A robot arm stands on a steel lifting column. This part closes the column's top and takes the screws that hold the arm.

All positions are from the arm's vertical turning axis.
- Column: hollow section 300 x 200 mm, corner radius 16, wall 8 mm, its centre at x = 50; welded to this part.
- The arm's first drive, 134 mm across, hangs down through this part on the axis.
- A 9 mm cable harness passes down beside it at (−61, 43) and needs room to be threaded in.
- Above lies an arm plate, held by four M12 screws at x = 108 and 168, y = ±73.
- Four more M12 screws at (±73, ±73) come through that plate from the arm's foot.
- Load: 1,140 N m of tilt from any side and 770 N m about the axis.
- Need: 600 a year. The screws must hold again after repeated removal of the arm.

I cut the plate to the column's own outline, 300 x 200 mm with 16 mm corners, so the weld runs round the edge and no rim stands out.

Its thickness comes from the threads. If the four foot screws alone take the tilt, the worst comes over a corner, where a single screw, 103 mm from the axis, pulls with 1,140 / (2 × 0.103) = 5.5 kN. In 20 mm of S235 an M12 thread is longer than one and a half diameters, which stands up to repeated use without inserts or loose nuts inside the column.

A 140 mm hole passes the drive with 3 mm all round. A 46 x 26 mm slot runs into it at (−59, 43), so the harness has its own way down and isn't pinched against the motor. About 27 mm of steel remains between the big hole and each foot thread, and 11 mm between the slot and the nearest one.

Laser cutting gives outline, hole and slot at once. The eight threads are drilled and tapped in a jig after welding, so that the weld can't shift them.

CAD program (CadQuery, mm):

```python
"""Column head."""

import cadquery as cq

COLUMN_W, COLUMN_H, COLUMN_R, COLUMN_X = 300, 200, 16, 50
HEAD_T = 20
SCREW_X = 140
PLATE_BORE = 140
NOTCH = (46, 26, 11)
NOTCH_AT = (-59, 43)
FOOT_BOLT = 73


def corners(x, y, about=(0, 0)):
    return [(about[0] + i * x, about[1] + j * y) for i, j in ((1, 1), (-1, 1), (-1, -1), (1, -1))]


def slab(w, h, z0, z1, r, at=(0, 0)):
    """Extrudes a rectangle with corner radius r about a point."""
    return (
        cq.Workplane("XY", origin=(*at, z0))
        .rect(w, h)
        .extrude(z1 - z0)
        .edges("|Z")
        .fillet(r)
    )


PLATE_BOLTS = corners(30, FOOT_BOLT, (SCREW_X - 2, 0))
FOOT_BOLTS = corners(FOOT_BOLT, FOOT_BOLT)
TAP = 12  # Threads are plain, at the major diameter.


def cable_well(z0, z1):
    """Room for the arm's first drive, and a notch beside it for the harness."""
    bore = cq.Workplane("XY", origin=(0, 0, z0)).circle(PLATE_BORE / 2).extrude(z1 - z0)
    return bore.union(slab(*NOTCH[:2], z0, z1, NOTCH[2], NOTCH_AT))


head = (
    slab(COLUMN_W, COLUMN_H, 0, HEAD_T, COLUMN_R, (COLUMN_X, 0))
    .cut(cable_well(0, HEAD_T))
    .cut(
        cq.Workplane("XY")
        .pushPoints(PLATE_BOLTS + FOOT_BOLTS)
        .circle(TAP / 2)
        .extrude(HEAD_T)
    )
)

result = head
```
